A positioner needs to know where a valve's stem stands. This lever turns the stem's 25 mm rise into rotation of the positioner's shaft. Origin: the shaft's axis.

- Shaft: M6 end with two flats 4.5 mm apart, clamped by a nut.
- Pin: 6 mm, on the stem, 65 mm to the side of the shaft. It moves from 16 mm below the shaft's height to 9 mm above it.
- Wire spring: 1.2 mm wire, threaded through the lever 100 mm out and 5.5 above its centreline, and 113 mm out and 4.5 below. Its tail presses on the pin with 2.5 N.

The lever swings in an 18 mm space between the pin's bracket and the positioner's back. It moves all day in small steps, outdoors, without grease. 2,000 a year are needed.

Over the stroke the pin's distance from the shaft changes between 65 and 67 mm, so a round hole would jam and the lever needs a slot. It swings atan(16/65) + atan(9/65) = 21.7°.

The forces are only a few newtons. A flat strip of 304, 2 mm thick and 16 wide, is enough; it is laser cut, tumbled and needs no coating.

The slot is 6.35 mm wide, so the pin slides freely without grease. That 0.35 mm of play would be 1.4 % of the stroke, which is why the wire spring holds the pin on one flank. The slot runs from 22 to 107 mm. One of the wire's two 1.7 mm holes lies beside it and the other beyond its end, so the strip goes on to 118 mm.

At the other end the shaft hole has flats with 0.15 mm of play a side. The flats turn the shaft, and the nut's clamping takes up that play.

The part in FreeCAD (millimetres):

```python
"""Lever."""

import FreeCAD as App
import Part
from FreeCAD import Vector

FEED_D = 6
LEVER_T = 2
LEVER_W = 16
LEVER_L = 118
LEVER_SLOT = (22, 107)
SHAFT_AF = 4.5
WIRE_D = 1.2
WIRE_HOLES = ((100, 5.5), (113, -4.5))


def shaft_flats(play):
    width = SHAFT_AF + 2 * play
    flats = Part.makeBox(8, width, LEVER_T, Vector(-4, -width / 2, 0))
    return Part.makeCylinder(3 + play, LEVER_T).common(flats)


def slot(start, end, width):
    r = width / 2
    x1, x2 = start + r, end - r
    outline = Part.Wire([
        Part.LineSegment(Vector(x1, -r, 0), Vector(x2, -r, 0)).toShape(),
        Part.Arc(Vector(x2, -r, 0), Vector(end, 0, 0), Vector(x2, r, 0)).toShape(),
        Part.LineSegment(Vector(x2, r, 0), Vector(x1, r, 0)).toShape(),
        Part.Arc(Vector(x1, r, 0), Vector(start, 0, 0), Vector(x1, -r, 0)).toShape(),
    ])
    return Part.Face(outline).extrude(Vector(0, 0, LEVER_T))


def upright_edges(shape, x):
    return [
        e for e in shape.Edges
        if all(abs(v.X - x) < 1e-6 for v in e.Vertexes)
        and abs(e.Vertexes[0].Z - e.Vertexes[-1].Z) > 1e-6
    ]


half = LEVER_W / 2
lever = Part.makeBox(LEVER_L + half, LEVER_W, LEVER_T, Vector(-half, -half, 0))
lever = lever.makeFillet(7, upright_edges(lever, -half))
lever = lever.makeFillet(2, upright_edges(lever, LEVER_L))

cutters = [
    Part.makeCylinder((WIRE_D + 0.5) / 2, LEVER_T, Vector(x, y, 0))
    for x, y in WIRE_HOLES
]
cutters.append(slot(LEVER_SLOT[0], LEVER_SLOT[1], FEED_D + 0.35))
cutters.append(shaft_flats(0.15))

result = lever.cut(cutters).removeSplitter()
Part.show(result)
```
